- Shields the tip of a quadcopter's arm and the motor screws under it, and serves as a landing foot.
- Datum: motor axis at the arm's underside; x outward along the arm, z up.
- Arm pad: 4 mm thick, about 18 mm wide, ending at x = 19.3. Its window narrows to a 1.1 mm radius tip at x = 16.1.
- A 2 mm brace lies under the pad on the +y side. Its fork sits under the screws at 45 and 135 degrees, and must stay in place before the motor is fitted.
- Motor screws at -45 and -135 degrees, M3 on a 16 mm circle or M2 on a 12 mm circle, also clamp this part. All four should have the same length.
- The motor shaft's clip needs 6.5 mm.
- Reach no further than x = 24.
- Two on each aircraft, 800 a year.

The guard has to stay on before any screw is in, and PA12 cannot cling like rubber. So a tongue in its floor carries a 0.6 mm barb that snaps into the tip of the pad's window. The tongue is 0.9 mm thick and 8.3 mm long up to the barb's crest, so it strains 1.5 × 0.9 × 0.6 / 8.3² = 1.2%. Pressing the barb down through the window frees it.

A cap covers the pad's tip, and a bead under it holds the pad on the floor. The long wall runs along the side away from the brace. The guard ends at x = 22.6.

Underneath, a 4 mm foot has counterbores 2 mm deep. The screws then pass 2 mm of print here and 2 mm of brace opposite, so one length serves all. The foot also cups the fork's outer ear. Powder printing makes these undercuts in one piece.

A round cut in the foot, 6.5 mm across, makes room for the shaft's clip. Without it the 0.8 mm walls round the counterbores would come within 3.1 mm of the motor's axis, which leaves 6.2 mm where the clip needs 6.5. The walls keep 0.65 mm there.

The model, in build123d:

```python
"""Guard A. Motor guard, front right and rear left, in its pad's frame: a cap over the tip, a wall that hooks behind the pad, and a foot.
z = 0 is the sole of the foot, 4 below the arm's underside."""

import math
from build123d import *

PLATE_T = 2  # thickness of the brace
ARM_T = 4
Z_BOTTOM = 2  # underside of the brace
Z_ARM = Z_BOTTOM + PLATE_T
Z_MIDDLE = Z_ARM + ARM_T
CORNER_R = 1.1  # smallest inside radius of a routed piece
M2_CLEAR = 2.2
M3_CLEAR = 3.2
MOTOR_M3_CIRCLE = 16  # motor base 16 x 16, M3
MOTOR_M2_CIRCLE = 12  # motor base 12 x 12, M2
MOTOR_CLIP_D = 6.5  # room for the clip on the motor's shaft
M2_HEAD_D, M3_HEAD_D = 3.8, 5.7  # ISO 4762 cap head, ISO 7380 button head
SCREW_XY = MOTOR_M3_CIRCLE / 2 * math.cos(math.radians(45))  # motor screws in a pad's frame
FORK_SCREWS, GUARD_SCREWS = [45, 135], [-45, -135]  # their angles: two clamp the brace, two the guard
LEG_W = 7.6
PAD_NECK = -9.6
PAD_FLANK = [(PAD_NECK, LEG_W / 2, 4), (-7.9, 9.9, 3.2), (0, 7.2, 9), (7.4, 9.8, 3.2), (10.2, 5.5, 4)]
PAD_TIP = (22, 0, 2)  # under the guard's cap
PAD_WINDOW = [(8.3, 3.3, 2.1), (18.6, 0, CORNER_R)]
FORK_WALL = 1.6  # round each of the fork's screw slots, under the pad
FORK_R = M3_CLEAR / 2 + FORK_WALL
PLAY = 0.2  # a side, between a print and what it is pushed onto
M2_PRINTED, M3_PRINTED = M2_CLEAR + PLAY, M3_CLEAR + PLAY  # printed holes come out small
SLIT_W = 0.5  # frees the tongue to spring
GUARD = [(-7.6, -6.8, 0), (-9.6, -7.8, 0.3), (-7.5, -10.5, 3.2), (7.3, -10.5, 4), (25, 0, 2.5), (13.4, 6.9, 0.3), (12, 4, 0), (7, -6.8, 0)]
GUARD_FLOOR_T = 0.8
CAP_X, CAP_T = 15.3, 1.8
CAP_SLOPE = 0.6  # by which its inner face leans back
BEAD_X, BEAD_R = 16.6, 0.6  # under the cap; it holds the pad down on the guard's floor
LATCH_ROOT_X, LATCH_W, LATCH_T = 7, 2.4, 0.9
BARB_H, BARB_RAMP, BARB_PLAY = 0.6, 2.2, 0.1
FOOT_WALL, FORK_FOOT_R = 0.8, 4.2  # round the screw heads, and under the fork
FOOT_BLEND_R = 2.5
CUP_END = 55  # the foot's wall goes round the fork's outer ear up to this angle, so that two guards shut a brace in
FOOT = [(-SCREW_XY, -7.2, 0), (8, -7.2, 0), (24, 0, 1.6), (9, 6, 0), (SCREW_XY, SCREW_XY, 0), (3.2, 3, 0), (3.2, -3.2, 0), (-SCREW_XY, -3.2, 0)]  # its inner edge, clear of the shaft


def outline(corners):
    """A face through corners (x, y, radius)."""
    with BuildSketch() as sketch:
        with BuildLine():
            FilletPolyline([c[:2] for c in corners], radius=[c[2] for c in corners], close=True)
        make_face()
    face = sketch.face()
    return face if face.normal_at().Z > 0 else -face


PAD = [(x, -y, r) for x, y, r in PAD_FLANK] + [PAD_TIP] + PAD_FLANK[::-1]


def motor_slots(angles, m2_d, m3_d):
    """Radial slots round a motor's axis, m2_d wide at the M2 screw and m3_d at the M3."""
    inner, outer = MOTOR_M2_CIRCLE / 2, MOTOR_M3_CIRCLE / 2
    lean = (m3_d - m2_d) / 2 / (outer - inner)
    flank = [(x - d / 2 * lean, d / 2 * math.sqrt(1 - lean ** 2)) for x, d in ((inner, m2_d), (outer, m3_d))]
    with BuildSketch() as slots:
        with Locations([Rot(0, 0, angle) for angle in angles]):
            with Locations((inner, 0)):
                Circle(m2_d / 2)
            with Locations((outer, 0)):
                Circle(m3_d / 2)
            Polygon(*[(x, -y) for x, y in flank], *flank[::-1], align=None)
    return slots.sketch


def fork_plan(side, play=0):
    """A brace's end in its pad's frame, on the +y or -y side."""
    with BuildSketch() as fork:
        with Locations((0, side * SCREW_XY)):
            SlotCenterToCenter(2 * SCREW_XY, 2 * (FORK_R + play))
        add(motor_slots([side * angle for angle in FORK_SCREWS], M2_CLEAR + 2 * (FORK_WALL + play), 2 * (FORK_R + play)))
    return fork.sketch


def guard_latch():
    """The tongue in a guard's floor, with the barb that stands in the tip of the pad's window."""
    (base_x, base_y, _), (tip_x, _, tip_r) = PAD_WINDOW
    centre = tip_x - tip_r * math.hypot(tip_x - base_x, base_y) / base_y
    r = tip_r - BARB_PLAY
    crest, end = centre + r / 3, centre + r
    with BuildPart() as latch:
        with BuildSketch(Plane.XY.offset(Z_ARM)):
            with Locations((end, 0)):
                SlotOverall(end - LATCH_ROOT_X, 2 * r, align=(Align.MAX, Align.CENTER))
        extrude(amount=BARB_H)
        with BuildSketch(Plane.XZ):
            Polygon((crest - BARB_RAMP, Z_ARM), (end + r, Z_ARM), (end + r, Z_ARM + BARB_H), (crest, Z_ARM + BARB_H), align=None)
        extrude(amount=LATCH_W, both=True, mode=Mode.INTERSECT)
        with BuildSketch(Plane.XY.offset(Z_ARM)):
            add(latch_plan(end, 0))
        extrude(amount=-LATCH_T)
    return latch.part, latch_plan(end, SLIT_W)


def latch_plan(end, gap):
    half = LATCH_W / 2 + gap
    return outline([(LATCH_ROOT_X, -half, 0), (end + gap, -half, half - PLAY), (end + gap, half, half - PLAY), (LATCH_ROOT_X, half, 0)])


underside = Z_ARM - GUARD_FLOOR_T
fork_screw, screws = (SCREW_XY, SCREW_XY), GUARD_SCREWS + FORK_SCREWS[:1]
heads = [d + 2 * PLAY for d in (M2_HEAD_D, M3_HEAD_D)]
latch, latch_room = guard_latch()
with BuildPart() as guard:
    with BuildSketch(Plane.XY.offset(underside)):
        add(outline(GUARD))
    extrude(amount=Z_MIDDLE - underside)
    with BuildSketch(Plane.XY.offset(Z_MIDDLE)):  # cap
        add(outline(GUARD))
        split(bisect_by=Plane.YZ.offset(CAP_X))
    extrude(amount=CAP_T)
    chamfer(guard.edges().group_by(Axis.Z)[-1].sort_by(Axis.X)[0], CAP_SLOPE)
    with BuildSketch():  # foot
        add(outline(FOOT))
        add(motor_slots(screws, *[d + 2 * FOOT_WALL for d in heads]))
        with Locations(fork_screw):
            Circle(FORK_FOOT_R)
        offset(amount=FOOT_BLEND_R)  # out and back: blends the lobes into the foot
        offset(amount=-FOOT_BLEND_R)
        Circle(MOTOR_CLIP_D / 2, mode=Mode.SUBTRACT)  # trims the walls round the screw heads, clear of the shaft's clip
    extrude(amount=Z_ARM)
    with BuildSketch(Plane.XY.offset(Z_ARM)):  # room for the pad
        add(outline(PAD[1:-1] + [(PAD_NECK, LEG_W / 2, 0), (PAD_NECK, -LEG_W / 2, 0)]))
        offset(amount=PLAY)
    extrude(amount=ARM_T + PLAY, mode=Mode.SUBTRACT)
    with Locations((BEAD_X, 0, Z_MIDDLE + BEAD_R)):
        Cylinder(BEAD_R, LEG_W, rotation=(90, 0, 0))
    extrude(latch_room, Z_ARM, dir=(0, 0, 1), mode=Mode.SUBTRACT)
    add(latch)
    with BuildSketch(Plane.XY.offset(Z_ARM)):  # room for the brace's fork
        add(fork_plan(1, PLAY))
        with Locations(Pos(*fork_screw) * Rot(0, 0, CUP_END)):
            Rectangle(4 * FORK_FOOT_R, 2 * FORK_FOOT_R, align=(Align.CENTER, Align.MIN))
    extrude(amount=-PLATE_T - PLAY, mode=Mode.SUBTRACT)
    extrude(motor_slots(GUARD_SCREWS, M2_PRINTED, M3_PRINTED), Z_ARM, dir=(0, 0, 1), mode=Mode.SUBTRACT)
    extrude(motor_slots(screws, *heads), Z_BOTTOM, dir=(0, 0, 1), mode=Mode.SUBTRACT)  # counterbores

result = guard.part
```
